The diesel tank under a generator set is a welded steel trough, 1,712 mm wide and 240 mm high inside, with 5 mm radii along its floor and a flat lid, and it needs two cross walls to break the surge of fuel when the truck brakes at 0.8 g. They divide its length into three bays of at most 1,228 mm, so up to 505 L (424 kg) pushes on one wall with 3.3 kN; fuel must still level between the bays right down to the floor, and air must cross above it when filling stops at 95%. Two batteries of 58 kg stand on the lid in a tray whose ends lie over the walls; we need 240 walls a year.

Fuel and air must pass slowly, while a wave must be stopped. I cut a 4 mm plate of S235 to the full inside section, 1,712 x 240 mm with 5 mm lower corners, so it can be welded to the trough's floor and both sides and also props the lid under the battery tray. It is flat, so laser cutting is enough for 240 a year.

Four half-round notches of 60 mm radius in the bottom edge let the bays drain to the floor. Four more in the top edge reach well below the 12 mm of air that is left at 95%. Together they open 11% of the section.

At the floor, 1,712 - 4 x 120 = 1,232 mm of plate is left to hold the surge. Taken as a cantilever, it sees 3,330 x 120 / (1,232 x 4² / 6) = 122 MPa, about half the yield stress, even without help from the sides.

CAD program (CadQuery, mm):

```python
"""Tank baffle."""

import cadquery as cq

SKID_WEB = 860
TANK_T = 4
TANK_DEEP = 240
BEND = 1.25  # inside radius of a fold, in sheet thicknesses

half = SKID_WEB - TANK_T
middle = (0, 0, -TANK_T - TANK_DEEP / 2)

holes = (
    cq.Workplane("XZ", origin=middle)
    .rarray(420, TANK_DEEP, 4, 2)
    .circle(120 / 2)
    .extrude(TANK_T, both=True)
)

baffle = (
    cq.Workplane("XZ", origin=middle)
    .box(2 * half, TANK_DEEP, TANK_T)
    .edges("|Y")
    .edges("<Z")
    .fillet(BEND * TANK_T)
    .cut(holes)
)

result = baffle
```
